- Rear half of a hand-held electronic pipette's handle. One index finger under it carries the 2.4 N weight plus 21 N of thumb push.
- Datum: joystick axis on the console face; x across, u up the console, w outward. The grip leans 45° to it; its axis ends at u −76.4, w −85.6.
- Front half: seam at w −8.5 along the console, lip 0.8 mm wide, 1 mm deep. Screws, 2.2 mm, at x/u ±9.5/85.5, ±12.3/−15.5, ±9.3/−63.
- Board undersides: w −10.5, screws ±15/28, ±9.5/85.5; w −20, screws ±6.5/12.8, pressed by the thumb at u 0.
- Drive chassis: undersides of its foot and deck 0 and 41 mm above the grip's foot, pushing down 21 N. The head's nut seats on the lower one, so nothing may stand under it.
- Cell 30×42×8 mm, centred at u 52.3. Door 32.8×50 mm from u 31.25, with a 10 mm toe below and a catch at u 85.
- Micro-USB socket at the top, w −8.5.
- Wiped with ethanol or bleach; 10,000 a year.

Battery bay, board posts and screws can all point square to the console, so the mould opens that way and one PC-ABS moulding does everything. PC-ABS bears the wiping. Walls are 2 mm.

The finger gets a hook, 22 mm long, for 21 + 2.4 = 23.4 N. It is hollow up to its last 7 mm. Its walls are 1.6 mm measured level with the console, but the side on the finger slopes at about 45°, which leaves 1.6 × cos 45° = 1.1 mm. That is enough: a strip 10 mm wide across the 16 mm hollow sees 23.4 × 16 / 8 = 47 Nmm, or 23 MPa, and PC-ABS yields near 50. A solid root over 20 mm wide would sink.

The bay leaves the cell 0.3 mm at each side. A slot takes the door's toe, and a 1.6 mm ledge takes its catch. Both openings have 3° flanks where steel shuts on steel, so neither needs a slide.

The lower board's screws lie above the joystick. Two posts at u −5 support it on the other side, or the thumb would bend it.

Notched ribs, 1.4 mm thick, hold the chassis. Two carry its deck from below, and with it the whole 21 N; the two at the foot end level with its underside and only back it. The four screw wells in the grip leave its skin at a slant, so their rims are rounded to 0.35 mm; otherwise a feather edge would stand there.

The part in build123d (millimetres):

```python
"""Rear shell."""

import math
from functools import cache
from build123d import *

def span(middle, width):
    return middle - width / 2, middle + width / 2


GRIP_Z = 158
LEAN = 45
GRIP = Pos(0, 0, GRIP_Z)
FACE = Location((0, -6.5, 272.5), (LEAN, 0, 0))
GRIP_IN_FACE = FACE.inverse() * GRIP
SIDES = (-1, 1)
SHUT_OFF = 3
HANDLE = [(-103, 10.5, -123, -110, -80.5, 0.57, 0.55), (-76, 12.5, -100.5, -83.5, -50.5, 0.58, 0.55), (-47, 14.6, -76.5, -55.5, -18.7, 0.6, 0.57),
          (-39, 15.1, -69.5, -47.5, -10.5, 0.62, 0.57), (-28, 15.6, -59, -36, -6.5, 0.7, 0.57), (-14, 16.1, -44, -21.5, -2.5, 0.88, 0.57),
          (0, 19.6, -29.5, -12, -0.3, 1, 0.7), (13, 22.9, -26.5, -8.5, 0, 1, 0.92), (30, 23.2, -26, -8.5, 0, 1, 0.92),
          (60, 23.2, -26, -8.5, 0, 1, 0.92), (81, 23.2, -26, -8.5, 0, 1, 0.92)]
TOP_U, TOP_END = 93.5, [(0.5, 0.99, 0.99), (0.76, 0.9, 0.92), (0.92, 0.62, 0.7), (1, 0.2, 0.22)]  # shares of length, width and height
WALL = 2
SEAM_LIP, LIP_INSET, LIP_GAP = 1, (0.9, 1.7), 0.1  # the front half laps into the rear one
TONGUE_W, TONGUE_H = 12, 5
HOOK = [(-22, 2, 33, 13), (-28.5, 11, 28.5, 9.5), (-34, 16.5, 26.3, 7.8), (-41, 19.3, 24.8, 6.3), (-48, 20.5, 23.5, 4)]  # depth, from, to, half width
BAY_HALF, BAY_U, BAY_FLOOR, BAY_RIM, DOOR_W, DOOR_HALF = 15.3, (31, 73.6, 81.5), -14.5, -13.3, -23.4, 16.5
TOE, CATCH_WIDTH, CATCH_U, CATCH_W = (10, 1.5, 1.1), 7, 85, -22.4  # the door's toe, and the ledge for its catch
PILOT_D, CLEAR_D, BOSS_D, WELL_D, WELL_RIM_R, WEB = 1.75, 2.5, 4.6, 7, 0.35, 1.6
SHELL_SCREWS = [(9.5, 85.5, -9.5, -10.5), (12.3, -15.5, -27, -27), (9.3, -63, -74, -74)]  # x, place, ends of the front and the rear boss
BOARD_T, MAIN_W, DRIVER_W = 1, -9.5, -19
MAIN_SCREW = (15, 28)
DRIVER_SCREW = (6.5, 12.8)
DRIVER_REST = (10.8, -5, 2.6)  # posts that take the thumb's push: x, place, size
BOARD_SCREWS = [(DRIVER_SCREW, DRIVER_W), (MAIN_SCREW, MAIN_W)]
PLATE_T, DECK_Z, FOOT_PLAN, DECK_PLAN, LEDGE_X = 2.5, 41, (9.7, 20.3, 9.3), (11.4, 22, 11.3), 4.5
RIB_T = 1.4


def post(x, y, d, tip, root, draft=0.6):
    """A round boss or hole along z, d across at its tip and wider toward its root."""
    plane, length = Plane((x, y, tip), z_dir=(0, 0, root - tip)), abs(root - tip)
    if not draft:
        return Solid.make_cylinder(d / 2, length, plane)
    return Solid.make_cone(d / 2, d / 2 + length * math.tan(math.radians(draft)), length, plane)


def rib(x, y, tip, root, draft=0.6):
    """A rib or pocket along z, x by y at its tip and wider toward its root."""
    grow = abs(root - tip) * math.tan(math.radians(draft))
    return Solid.make_loft([Wire.make_polygon([(x[0] - g, y[0] - g, z), (x[1] + g, y[0] - g, z), (x[1] + g, y[1] + g, z), (x[0] - g, y[1] + g, z)])
                            for z, g in ((tip, 0), (root, grow))], ruled=True)


def quarter(half, base, tip, full, lean=0):
    """Control points of a curve from (half, base) to (0, tip); full: 0.55 is an ellipse, 1 nearly square."""
    rise = full * (tip - base)
    waist = half - math.copysign(lean * rise, half)
    return [(half, base), (waist, base + rise), (full * waist, tip), (0, tip)]


def arch(half, *shape):
    return [Edge.make_bezier(*quarter(s * half, *shape)) for s in SIDES]


def egg(half, front, back, z, full=0.55):
    return Pos(0, 0, z) * Wire(arch(half, 0, -front, full) + arch(half, 0, back, 0.55))


def both_sides(edge):
    return [*edge, *((-x, y) for x, y in reversed(edge))]


def handle_spans(inset=0):
    """The rows in threes: each three steer one stretch of a fair curve."""
    rows = []
    for before, (u, half, back, seam, face, *full), after in zip([HANDLE[0], *HANDLE], HANDLE, [*HANDLE[1:], HANDLE[-1]]):
        side, under, over = (inset * math.hypot(1, (after[i] - before[i]) / (after[0] - before[0])) for i in (1, 2, 4))
        rows.append((u, half - side, back + under, seam, face - over, *full))
    u, half, back, seam, face, *full = rows[-1]
    rows += [(u + a * (TOP_U - inset - u), b * half, seam + c * (back - seam), seam, seam + c * (face - seam), *full) for a, b, c in TOP_END]
    joints = [rows[0], *([(p + q) / 2 for p, q in zip(a, b)] for a, b in zip(rows[1:-2], rows[2:-1])), rows[-1]]
    return list(zip(joints, rows[1:-1], joints[1:]))


@cache
def handle_body(side, inset=0):
    """The handle before (1) or behind (-1) its seam; with an inset, the room inside, which reaches past the seam."""
    def section(row, s):
        u, half, back, seam, face, full_front, full_back = row
        tip, full = (face, full_front) if side > 0 else (back, full_back)
        return [(x, u, w) for x, w in quarter(s * half, seam - side * inset / 3, tip, full, 0.035)]

    spans = handle_spans(inset)
    skin = [Face.make_bezier_surface([section(row, s) for row in rows]) for rows in spans for s in SIDES]
    seam = [Face.make_bezier_surface([[section(row, s)[0] for s in SIDES] for row in rows]) for rows in spans]
    ends = [Face(Wire([*(Edge.make_bezier(*section(row, s)) for s in SIDES), Edge.make_line(*(section(row, s)[0] for s in SIDES))])) for row in (spans[0][0], spans[-1][-1])]
    return Solid(Shell(skin + seam + ends))


def seam_band(inset, under, over):
    """A slab that follows the handle's seam, inside its outline."""
    def corners(row):
        u, half, _, seam = row[:4]
        return [(-half, u, seam - under), (half, u, seam - under), (half, u, seam + over), (-half, u, seam + over)]

    spans = handle_spans(inset)
    sides = [Face.make_bezier_surface([[corners(row)[k - 1], corners(row)[k]] for row in rows]) for rows in spans for k in range(4)]
    return Solid(Shell(sides + [Face(Wire.make_polygon(corners(row))) for row in (spans[0][0], spans[-1][-1])]))


def seam_rebate():
    return seam_band(LIP_INSET[0] - LIP_GAP, SEAM_LIP + LIP_GAP, 1)


def below_foot(tongue):
    """All that lies under the grip's lower edge."""
    with BuildPart() as cut:
        with BuildSketch(Plane.XZ) as edge:
            Polygon(*both_sides([(0.01, -150), (80, -150), (80, 0)]), align=None)
            if tongue:
                Polygon((-TONGUE_W / 2, 0), (0, -TONGUE_H - 1.4), (TONGUE_W / 2, 0), align=None, mode=Mode.SUBTRACT)
                fillet(edge.vertices().filter_by(lambda v: abs(v.X) < 7 and v.Y > -10), 3)
        extrude(amount=200, both=True)
    return GRIP_IN_FACE * cut.part


def ledges(side):
    """Ribs whose notches take the chassis's plates: from above in the front shell; in the rear one the deck from below, the foot only from behind"""
    with BuildPart() as ribs:
        for (half, front, back), z in ((FOOT_PLAN, 0), (DECK_PLAN, DECK_Z)):
            z += PLATE_T * (side > 0)
            _, u, w = (GRIP_IN_FACE * Pos(0, 1.8 - front if side > 0 else back - 1, z)).position
            add([rib(span(s * LEDGE_X, RIB_T), span(u, 7), w - 2.5 * side, w + 12 * side) for s in SIDES])
            add(GRIP_IN_FACE * Solid.extrude(Face(egg(half + 0.05, front + 0.05, back + 0.05, z)), (0, 0, -12 * side)), mode=Mode.SUBTRACT)
        if side > 0:
            add(below_foot(False), mode=Mode.SUBTRACT)  # nothing may stand below the foot
    return ribs.part


def hook(inset=0):
    rows = HOOK[:-1] if inset else HOOK
    return Solid.make_loft([Pos(0, (a + b) / 2, w + 0.3 * inset * (k == 0)) * Wire(arch(half - inset, 0, (b - a) / 2 - inset, 0.7) + arch(half - inset, 0, (a - b) / 2 + inset, 0.7))
                            for k, (w, a, b, half) in enumerate(rows)])


def usb_notch(side):  # micro USB
    return rib(span(0, 10.6), (TOP_U - 4, TOP_U + 2), MAIN_W + 1 + 2.2 * side, MAIN_W + 1 - 2 * side, 2)


def toe_window():
    return rib(span(0, TOE[0] + 0.6), (BAY_U[0] - 2, BAY_U[0]), DOOR_W - TOE[2] - 0.1, BAY_RIM + 1, SHUT_OFF)


def catch_pocket():
    """With a notch for the finger nail."""
    return [rib(span(0, CATCH_WIDTH - 0.5), (BAY_U[2] - 1, CATCH_U - 0.4), BAY_RIM + 1, -30, SHUT_OFF),
            rib(span(0, CATCH_WIDTH + 2), (CATCH_U - 1, CATCH_U + 2.2), CATCH_W - 1.6, -30)]


low, cell_end, high = BAY_U
with BuildPart() as room:
    add([handle_body(-1, WALL), hook(1.6)])
    add([ledges(-1), rib(span(0, 2 * BAY_HALF + 3), (low - 1.5, high + 1.5), BAY_RIM, -30),
         rib(span(0, 13), (high, CATCH_U + 3.5), CATCH_W, -30)], mode=Mode.SUBTRACT)  # battery bay
    for s in SIDES:
        add([post(s * x, u, WELL_D, end + 8 * (end == meet), end - 25) for x, u, meet, end in SHELL_SCREWS], mode=Mode.SUBTRACT)
        add([post(s * x, u, BOSS_D, w - BOARD_T, -36) for (x, u), w in BOARD_SCREWS], mode=Mode.SUBTRACT)
        add(post(s * DRIVER_REST[0], *DRIVER_REST[1:], DRIVER_W - BOARD_T, -36), mode=Mode.SUBTRACT)
with BuildPart() as shell:
    add([handle_body(-1), hook()])
    add([room.part, seam_rebate(), below_foot(False), usb_notch(-1)], mode=Mode.SUBTRACT)
    for s in SIDES:
        for x, u, meet, end in SHELL_SCREWS:
            add([post(s * x, u, BOSS_D, meet, meet + 8), post(s * x, u, CLEAR_D, end + 1, end - 3, 0), post(s * x, u, BOSS_D, end - WEB, end - 30)], mode=Mode.SUBTRACT)
        add([post(s * x, u, PILOT_D, w - 7.1, w, 0) for (x, u), w in BOARD_SCREWS], mode=Mode.SUBTRACT)
    add([rib(span(0, 2 * BAY_HALF), (low, cell_end), BAY_FLOOR, -30), rib(span(0, 2 * DOOR_HALF + 0.2), (low, high), DOOR_W, -30),
         rib(span(0, 25), (cell_end - 1, high - 0.1), BAY_RIM + 1, -30), toe_window(), *catch_pocket()], mode=Mode.SUBTRACT)
    for x, u, _, end in SHELL_SCREWS[1:]:  # the wells leave the grip at a slant, so their rims are rounded
        rims = shell.edges().filter_by(GeomType.BSPLINE).filter_by_position(Axis.Z, end - 30, end - WEB)
        fillet(rims.filter_by(lambda e: math.hypot(abs(e.center().X) - x, e.center().Y - u) < BOSS_D / 2 + 0.5), WELL_RIM_R)

result = shell.part
```
